A small air cylinder pushes bushes into an assembly, and the face that touches them must not mark them. This part sits on the end of the pusher: an aluminium shoulder 20 mm across, from which a knurled nose stands out, 14.1 mm in diameter and 5.5 mm long. Taking the shoulder as datum, the pressing face must lie 11 mm in front of it. The thrust is 141 N at most, at 200 mm/s, indoors and dry. The cap has to stay on when the pusher draws back, yet be cheap to replace when worn. A fixed body 22 mm above the pusher's axis limits the radius to 20 mm. Each tool has two, so 40 are made a year.

Acetal is softer than a metal bush, slides dry and turns cleanly, so the cap is turned and bored from rod and parted off. Forty a year would not pay for a mould.

It is 24 mm in diameter and 11 mm long. The bore is 14 mm, 0.1 mm under the nose, so the cap presses onto the knurl and needs no screw in its face. The bore is 6 mm deep against the 5.5 mm nose. The rim therefore seats on the shoulder before the nose can touch the floor, and the thrust passes through the rim: 141 N on about 137 mm² is 1 MPa.

That leaves a solid 5 mm crown behind the pressing face. A 0.5 mm chamfer at the bore's mouth starts the press fit, and a 1 mm chamfer round the face keeps the edge from catching.

CAD program (build123d, mm):

```python
"""Pusher cap."""

from build123d import *

LEAD_IN = 0.5
RIM_CHAMFER = 1
CAP_D, CAP_L = 24, 11
CAP_BORE = 14
CAP_DEPTH = 6


def half_section(*points):
    """The half section of a round piece about z, from (radius, z) points."""
    with BuildSketch(Plane.XZ) as section:
        with BuildLine():
            Polyline(*points, close=True)
        make_face()
    return section.sketch


r, bore = CAP_D / 2, CAP_BORE / 2
with BuildPart() as cap:
    revolve(half_section((0, CAP_DEPTH), (bore, CAP_DEPTH), (bore, LEAD_IN), (bore + LEAD_IN, 0), (r - LEAD_IN, 0), (r, LEAD_IN), (r, CAP_L - RIM_CHAMFER), (r - RIM_CHAMFER, CAP_L), (0, CAP_L)), Axis.Z)

result = cap.part
```
